One half of the body of a cordless hydraulic hand tool, gripped by the user. x runs rearward from the pump's riser, z up from the battery's underside; y = 0 is the seam with the other half.

- Pump: x −62 to 21.5, 36 wide, z 148 to 180, 35 mm boss above, 17 mm inlet plug out to x 24.8 at z 163. Motor below it: 38 mm, 42 at its top, axis x −43.
- Head collar: 38 mm groove, z 317 to 320.2.
- Oil reservoir on the pump's boss: 38.5 mm, z 195 to 252; 21.5 mm neck, z 258 to 267.
- Battery: 44 mm neck under rails at z 50; latch x −55; terminal 20 x 30, z 55.
- Upright board: 44 x 46 x 1.6, centre z 101.
- Trigger: 14 x 30, centre z 288.5; 3 mm pivot x −26.2, z 311. Its 6 mm return spring lies along x at z 280 and seats at x −14.5.
- Switch: 2.5 mm holes at x −17, z 294.25 and 303.75.
- Thumb slider: x −22.5, y −31, z 191.5; two 6 mm bosses 8 apart, 5 mm travel. Its link, 9 x 3 mm, runs down the pump's side.
- Display frame: 27 x 23.5, x 33.5, z 93.
- Strap clip: 4.4 mm eye, round a bar at x 27.5, z 58.
- Carries 50 N tool weight; press forces stay outside.
- 2,000 a year.

The half has to locate a dozen pieces and carry the tool's weight, so it is injection moulded in PA6-GF30, which gives every seat in one shot. The wall is 2.5 mm, thinning to about 1.8 mm on the slope above the foot. Most ribs are 1.6 mm at the seam, but over 23.5 mm of depth their draft brings them to 2.1 mm at the wall. That is 84% of the wall, where 60% is the usual limit, so sink marks will show outside, and the mould needs a textured skin to hide them. The piece draws square to the seam, with 0.6° of draft on ribs and posts.

Ribs above and below the pump carry its weight, and cradles cut to the motor's and boss's diameters hold them sideways. At the top, the wall forms a lip that drops into the collar's groove. A rib under the battery's rail on this side carries its share of the pack.

Eight posts take tapping screws from the other half. They stand 1.2 mm past the seam and enter sockets there, so the halves line up before they are screwed.

The slider's slot is 6.25 x 19 mm: 14 mm over its two bosses plus 5 mm of travel, so the slot's ends are the stops. Angled slots beside the motor let its heat out.

The part in FreeCAD (millimetres):

```python
"""Near housing."""

import FreeCAD as App
import Part
from FreeCAD import Vector
from math import radians, sin, tan

GLAND = 3.15
COLLAR_GROOVE = (38, 3.85, GLAND)  # takes the housing's lip
PUMP_Z = 148
PUMP_H = 32
PUMP_HALF = 18
PUMP_FRONT = -62
PUMP_REAR = 21.5
BOSS_D = 35
PUMP_SIDE = [(PUMP_FRONT, -11), (-55, -PUMP_HALF), (13, -PUMP_HALF), (PUMP_REAR, -9.5)]
MOTOR_X = -43
PLUNGER_Z = 15
WALL, RIB, GROOVE_DEPTH, DRAFT = 2.5, 1.6, 0.7, 0.6
SOLE, SHOULDER, RIM_TOP = 42.3, 210, 320
FOOT = [(SOLE, -70, 30, 34.5, -45, 3), (71, -69.5, 29.3, 34, -45, 3)]
INSTEP = [FOOT[-1], (75.5, -69, 29, 32.5, -44.5, 2.5), (80, -68, 28.6, 28.3, -43, 1.5), (86, -67.5, 28.3, 26, -42, 1)]
TRUNK = [INSTEP[-1], (172, -70, 26.8, 26, -44, 1)]
CHEST = [TRUNK[-1], (186, -70, 26.3, 25.7, -44, 1), (199, -69.7, 25.9, 24.8, -44, 1), (SHOULDER, -66.5, 26, 23, -44, 1)]
GRIP = [(SHOULDER, -24, 26, 23, -2, 1), (224, -26.5, 27.7, 24.3, -2, 1), (242, -29.5, 30, 26.5, -2, 1),
        (262, -30.3, 30.5, 27, -2, 1), (282, -30.5, 30.5, 27, -2, 1), (301, -30.5, 30.3, 27, -2, 1)]
FLARE = [GRIP[-1], (311, -36.5, 32.3, 31, -4, 1)]
RIM = [FLARE[-1], (315, -37, 32.5, 31.3, -4, 1)]
BROW = [RIM[-1], (RIM_TOP, -35.5, 31.3, 30.3, -4, 1)]
LOFTS = [FOOT, INSTEP, TRUNK, CHEST, GRIP, FLARE, RIM, BROW]
POD_X = 33.5
POD_Z = 93
BEZEL = (27, 23.5)
WINDOW_UP = 2.5
DISPLAY = (23, 14, 10)
EYE, EYE_BAR, EYE_SIZE = (27.5, 58), 4, (12, 16)
LUG_X, LUG_Z, LUG_SLOT = 38.5, 311, 14
SLIDER_AT = (-22.5, -31, 191.5)
SLIDER_TRAVEL = 5
SLIDER_BOSS = 6
SLIDER_SCREWS = (-2, 6)
LINK_T = 3.04
SLIDER_GUIDE = -SLIDER_AT[1] - PUMP_HALF - LINK_T - 0.4
SLIDER_SLOT_AT = (SLIDER_AT[0], SLIDER_AT[2] + (sum(SLIDER_SCREWS) - SLIDER_TRAVEL) / 2)
SLIDER_SLOT = (SLIDER_BOSS + 0.25, SLIDER_SCREWS[1] - SLIDER_SCREWS[0] + SLIDER_BOSS + SLIDER_TRAVEL)
SCREWS = [(20, 302), (-21, 261.5), (21, 261.5), (-56, 196), (-14, 130), (16, 126), (-62, 60.2), (17, 60.2)]
SCREW_PILOT = 2.25
TRIGGER_PIVOT = (-26.2, 311)
TRIGGER_Z = 288.5
TRIGGER_SIZE = (14, 30)
TRIGGER_SWING = 5
TRIGGER_SPRING_Z, TRIGGER_SEAT, TRIGGER_TAIL, TRIGGER_FRAME = 280, -14.5, 269.5, 3
SWITCH_AT = (-19.5, 0, 299)
SWITCH = (10, 6.4, 20)
SWITCH_PINS = [(2.5, -4.75), (2.5, 4.75)]
BOARD, BOARD_Z = (44, 46, 1.6), 101
RAIL_Z = 50
DECK_Z = 55
RAIL_IN = 22
LATCH_X = -55
TERMINAL = (20, 30)

TO_SIDE = App.Rotation(Vector(1, 0, 0), 90)  # z turns to -y, y to z
TO_REAR = App.Rotation(Vector(1, 1, 1), 120)  # z turns to x, x to y, y to z


def rounded(width, height, radius, at, turn):
    """A rectangle with round corners, centred on a point."""
    x, y = width / 2 - radius, height / 2 - radius
    arcs = [
        Part.makeCircle(radius, Vector(cx, cy, 0), Vector(0, 0, 1), 90 * k, 90 * k + 90)
        for k, (cx, cy) in enumerate([(x, y), (-x, y), (-x, -y), (x, -y)])
    ]
    edges = []
    for arc, following in zip(arcs, arcs[1:] + arcs[:1]):
        edges += [arc, Part.makeLine(arc.Vertexes[1].Point, following.Vertexes[0].Point)]
    wire = Part.Wire(edges)
    wire.Placement = App.Placement(at, turn)
    return wire


def block(centre, size):
    return Part.makeBox(*size, Vector(*centre) - Vector(*size) * 0.5)


def both_sides(points):
    return points + [(x, -y) for x, y in points[::-1]]


def bezier(*poles):
    curve = Part.BezierCurve()
    curve.setPoles(list(poles))
    return curve.toShape()


def section(z, front, rear, half, flat_front, flat_rear):
    """Half a section: two rounded ends, drafted from the seam, and a flat side."""
    lean, full = 0.4, 0.55
    nose = bezier(
        Vector(front, 0, z),
        Vector(front + lean, -full * half, z),
        Vector(flat_front + full * (front - flat_front), -half, z),
        Vector(flat_front, -half, z),
    )
    back = bezier(
        Vector(flat_rear, -half, z),
        Vector(flat_rear + full * (rear - flat_rear), -half, z),
        Vector(rear - lean, -full * half, z),
        Vector(rear, 0, z),
    )
    side = Part.makeLine(Vector(flat_front, -half, z), Vector(flat_rear, -half, z))
    seam = Part.makeLine(Vector(rear, 0, z), Vector(front, 0, z))
    return Part.Wire([nose, side, back, seam])


def hull(inset):
    """Half the housing as a solid, its skin moved in by inset."""
    def row(z, front, rear, half, *flat):
        fall = {SOLE: -DRAFT, SHOULDER: DRAFT, RIM_TOP: DRAFT}.get(z, 0)  # level faces are drafted too
        z -= inset * bool(fall)
        wire = section(z, front + inset, rear - inset, half - inset, *flat)
        return wire.rotated(Vector(0, 0, z), Vector(1, 0, 0), fall)

    solids = []
    for rows in LOFTS:
        loft = Part.makeLoft([row(*r) for r in rows], True, False, False, 8)
        seam = max(loft.Faces, key=lambda face: face.CenterOfMass.y)
        solids += [loft, seam.extrude(Vector(0, 1, 0))]  # runs past the seam, to be trimmed flat
    part = solids[0].multiFuse(solids[1:])

    pod = Part.makeLoft([  # display pod
        rounded(width - 2 * inset, height - 2 * inset, radius - inset, Vector(x, 0, POD_Z), TO_REAR)
        for x, width, height, radius in ((12, 37, 41, 9), (28 - inset / 2, 35.5, 39.5, 8), (POD_X - inset, 33, 32.5, 5))
    ], True, True)
    plug = Part.makeCone(15 - inset, 6.5 - inset / 2, 14.5 - inset)  # over the inlet plug
    plug.Placement = App.Placement(Vector(19, 0, PUMP_Z + PLUNGER_Z), TO_REAR)
    slider_box = Part.makeLoft([
        rounded(48 - 2 * inset, 50 - 2 * inset, 3 - inset, Vector(-9.5, -16, 184.5), TO_SIDE),
        rounded(38 - 2 * inset, 38.5 - 2 * inset, 3 - inset, Vector(-12.5, SLIDER_AT[1] + inset, 189.5), TO_SIDE),
    ], True)
    side_boss = Part.makeCone(
        8.8 - inset, 7.8 - inset, 21.8 - inset, Vector(14.5, -5, 189), Vector(0, -1, 0)
    ).rotated(Vector(14.5, -5, 189), Vector(0, 1, 0), 90)  # its seam line lies under the slider box
    return (
        part.fuse(pod)
        .fuse(plug)
        .fuse(slider_box)
        .fuse(side_boss)
        .common(block((0, -50, 200), (400, 100, 500)))
    )


def slot(start, end, radius):
    """A slot's outline, from the centre of one round end to the other."""
    along = (end - start).normalize() * radius
    across = Vector(-along.z, 0, along.x)
    return Part.Wire([
        Part.makeLine(start + across, end + across),
        Part.Arc(end + across, end + along, end - across).toShape(),
        Part.makeLine(end - across, start - across),
        Part.Arc(start - across, start - along, start + across).toShape(),
    ])


def grooves():
    """Panel outlines, grip grooves and the foot's gills, seen from the side."""
    strokes = [((10, 232 + 16.5 * k), (33, 252 + 16.5 * k)) for k in range(3)]
    strokes += [((10, 281.5), (23, 291.5)), ((19, 225), (32, 236))]
    strokes += [((-10, 238 + 16.5 * k), (-24, 228 + 16.5 * k)) for k in range(4)]
    strokes += [((-42, 139 + 15.5 * k), (-64, 124 + 15.5 * k)) for k in range(3)]
    wires = [slot(Vector(x0, 1, z0), Vector(x1, 1, z1), 1.2) for (x0, z0), (x1, z1) in strokes]
    wires.append(Part.Wire([Part.makeCircle(1.6, Vector(-42, 1, 122), Vector(0, 1, 0))]))
    for x, top, width in ((-27.5, 61, 7), (-18, 62.5, 6.5), (-9, 64, 6), (-3.5, 65.5, 3)):
        points = [
            (x - 1.5, 48), (x, 48), (x + 4, top), (x + 4 - width, top), (x + 4 - width, top - 1.5), (x + 2, top - 1.5)
        ]
        wires.append(Part.makePolygon([Vector(px, 1, pz) for px, pz in points + points[:1]]))
    depth = Vector(0, -40, 0)
    lines = [Part.Face(wire).extrude(depth) for wire in wires]

    frames = [(x, z, width, height, 6, 1.5)  # outlines of the grip panels, which are one with the shell
              for x, z, width, height in ((23.5, 258.5, 42, 78), (-24, 258.5, 42, 78), (-59, 132, 52, 90))]
    frames.append((-49.5, 104, 20, 27, 3, 1.2))  # frame of the vent
    for x, z, width, height, radius, line in frames:
        at = Vector(x, 1, z)
        inside = Part.Face(rounded(width - 2 * line, height - 2 * line, radius - line, at, TO_SIDE)).extrude(depth)
        lines.append(Part.Face(rounded(width, height, radius, at, TO_SIDE)).extrude(depth).cut(inside))
    return Part.makeCompound(lines)


def notches():
    """The openings that lie across the seam."""
    trigger = block((-35, 0, TRIGGER_Z), (18, TRIGGER_SIZE[0] + 0.6, TRIGGER_SIZE[1] + 1.4))
    bezel = Part.Face(
        rounded(BEZEL[0] + 0.3, BEZEL[1] + 0.3, 2.6, Vector(POD_X - WALL - 0.5, 0, POD_Z), TO_REAR)
    ).extrude(Vector(6, 0, 0))
    bar = Part.makeCylinder(
        EYE_BAR / 2, EYE_SIZE[0], Vector(EYE[0], -EYE_SIZE[0] / 2, EYE[1]), Vector(0, 1, 0)
    ).rotated(Vector(EYE[0], 0, EYE[1]), Vector(0, 1, 0), -90)
    eye = block((EYE[0], 0, EYE[1]), (EYE_SIZE[0], EYE_SIZE[0], EYE_SIZE[1])).cut(bar)  # strap eye, round its bar
    sling = block((LUG_X, 0, LUG_Z), (11, LUG_SLOT, 24)).cut(  # sling lug, round its bar
        block((LUG_X, 0, LUG_Z), (5, LUG_SLOT, 10.5))
    )
    collar = Part.makeCylinder(COLLAR_GROOVE[0] / 2, 8, Vector(0, 0, RIM_TOP - 4))
    return [trigger, bezel, eye, sling, collar]


def standing(start, at, size):
    """A drafted rib (two sizes) or post (a diameter), from start out through the wall."""
    x, z = at
    length = 36 - start
    grow = length * tan(radians(DRAFT))
    if isinstance(size, tuple):
        width, height = size
        return Part.makeWedge(
            x - width / 2 - grow, -36, z - height / 2 - grow, z - height / 2, x - width / 2,
            x + width / 2 + grow, -start, z + height / 2 + grow, z + height / 2, x + width / 2,
        )
    return Part.makeCone(size / 2, size / 2 + grow, length, Vector(x, -start, z), Vector(0, -1, 0))


def fittings(inner):
    """Ribs, bosses and posts inside a half."""
    stop = TRIGGER_PIVOT[0] + TRIGGER_FRAME + (TRIGGER_PIVOT[1] - TRIGGER_TAIL) * sin(radians(TRIGGER_SWING))
    ribs = [(0, (-25.5, DECK_Z + 1.4), (92, 1.8)),  # floor over the battery
            (0, (EYE[0] - EYE_SIZE[0] / 2 - 1.1, EYE[1]), (RIB, EYE_SIZE[1] + 3)),  # pocket behind the strap eye
            *[(0, (EYE[0], EYE[1] + side * (EYE_SIZE[1] / 2 + 1.1)), (EYE_SIZE[0] + 3, RIB)) for side in (-1, 1)],
            (RAIL_IN + 0.3, (-13, RAIL_Z - 1.5), (70, 2.4)),  # battery rail
            (0, (-46, 120), (52, RIB)),  # motor cradle
            (0, (-49, PUMP_Z - 1.05), (46, RIB)), (0, (-3, PUMP_Z + PUMP_H + 1.05), (64, RIB)),  # under and over the pump
            (0, (-52, PUMP_Z + 26), (40, RIB)),  # round the pump's nose
            (0, (stop + RIB / 2, TRIGGER_SPRING_Z - 3), (RIB, 17)), (0, (TRIGGER_SEAT + RIB / 2, TRIGGER_SPRING_Z), (RIB, 10)),
            (0, (TRIGGER_PIVOT[0] - 2, TRIGGER_TAIL + 1), (4, 3)),  # the trigger's tail rests here
            (7, (POD_X - 1 - DISPLAY[2] - RIB / 2 - 0.1, POD_Z + WINDOW_UP), (RIB, 12)),  # behind the display
            (BOARD[0] / 2 - 2, (-BOARD[2] / 2, BOARD_Z), (5, BOARD[1] + 3.5)),  # board slot
            # the slider's guide
            (-SLIDER_AT[1] - SLIDER_GUIDE, SLIDER_SLOT_AT, (SLIDER_SLOT[0] + 2 * RIB, SLIDER_SLOT[1] + 2 * RIB))]
    posts = [(SWITCH[1] / 2 + 0.1, (SWITCH_AT[0] + x, SWITCH_AT[2] + z), 3.8) for x, z in SWITCH_PINS]
    posts += [(0.5, at, 2.3) for _, at, _ in posts] + [(TRIGGER_SIZE[0] / 2 + 0.2, TRIGGER_PIVOT, 6), (0, EYE, EYE_BAR - 0.4)]
    posts += [(-1.2, at, 6.4) for at in SCREWS]
    first, *others = [standing(*feature) for feature in ribs + posts]
    part = first.multiFuse(others)

    for x, z, d in ((MOTOR_X, 120, 38.4), (MOTOR_X, PUMP_Z - 1, 42.4), (0, PUMP_Z + PUMP_H + 1, BOSS_D + 0.2)):
        part = part.cut(Part.makeCylinder(d / 2, 4, Vector(x, 0, z - 2)))
    points = both_sides(PUMP_SIDE)
    pump = Part.makePolygon([Vector(x, y, PUMP_Z + 24) for x, y in points + points[:1]])
    part = part.cut(Part.Face(pump.makeOffset2D(0.1, 2)).extrude(Vector(0, 0, 4)))
    for at, size in (
        ((-20, 0, PUMP_Z + PUMP_H + 1), (36, 80, 4)),  # way for the slider's link
        ((0, 0, DECK_Z), (TERMINAL[0] + 0.3, TERMINAL[1] + 0.3, 8)),
        ((LATCH_X, 0, DECK_Z), (6.4, 21, 8)),
        ((-BOARD[2] / 2, 0, BOARD_Z), (BOARD[2] + 0.2, BOARD[0] + 0.3, BOARD[1] + 0.3)),
    ):
        part = part.cut(block(at, size))
    spring = Part.makeCylinder(3.5, 4)
    spring.Placement = App.Placement(Vector(stop - 1, 0, TRIGGER_SPRING_Z), TO_REAR)
    part = part.cut(spring)

    seam = Part.makeBox(200, 2, 400, Vector(-100, 0, 0))
    part = part.common(hull(WALL / 2).fuse(seam))

    # holes, cored down to the wall
    for (x, z), d in [(TRIGGER_PIVOT, 3.25)] + [(at, SCREW_PILOT) for at in SCREWS]:
        line = Part.makeLine(Vector(x, -50, z), Vector(x, -1, z)).common(inner)
        depth = 2 - min(v.Y for v in line.Vertexes)
        part = part.cut(Part.makeCone(
            d / 2 + 0.08, d / 2 + 0.08 - depth * tan(radians(DRAFT)), depth - 0.5,
            Vector(x, 2, z), Vector(0, -1, 0),
        ))
    return part


inner = hull(WALL)

label = Part.Face(  # label field
    rounded(21, 52, 1, Vector(-15, -(TRUNK[0][3] - 0.4), 125), TO_SIDE)
).extrude(Vector(0, -1, 0))

narrow = 11 * tan(radians(1))
lug = Part.makeLoft([
    rounded(12, 17, 3.5, Vector(LUG_X - 6, 0, LUG_Z), TO_SIDE),
    rounded(12 - 2 * narrow, 17 - 2 * narrow, 3.5 - narrow, Vector(LUG_X - 6, -11, LUG_Z), TO_SIDE),
], True, True)
lug = lug.makeFillet(2, min(lug.Faces, key=lambda face: face.CenterOfMass.y).Edges)

mouth = Part.makePolygon([
    Vector(x, 0, z)
    for x, z in [(-80, 40), (-46.5, 40), (-57, DECK_Z + 0.1), (-80, DECK_Z + 0.1), (-80, 40)]
])
battery_way = Part.makeLoft([  # the battery's way in
    mouth,
    mouth.makeOffset2D(-40 * tan(radians(DRAFT))).translated(Vector(0, -40, 0)),
], True, True)

vent = [  # motor vent
    block((-49.5, -22, z), (40, 20, 2.2))
    .rotated(Vector(-49.5, -22, z), Vector(0, -1, 0), -50)
    .common(block((-49.5, -22, 104), (14, 20, 21)))
    for z in (93.5, 100.5, 107.5, 114.5)
]
slider_slot = block((SLIDER_SLOT_AT[0], -30, SLIDER_SLOT_AT[1]), (SLIDER_SLOT[0], 20, SLIDER_SLOT[1]))

result = (
    hull(0)
    .cut(grooves().cut(hull(GROOVE_DEPTH)))
    .cut(label)
    .fuse(lug)
    .cut(inner)
    .fuse(fittings(inner))
    .cut(notches())
    .cut(battery_way)
    .cut(vent)
    .cut(slider_slot)
    .removeSplitter()
)
Part.show(result)
```
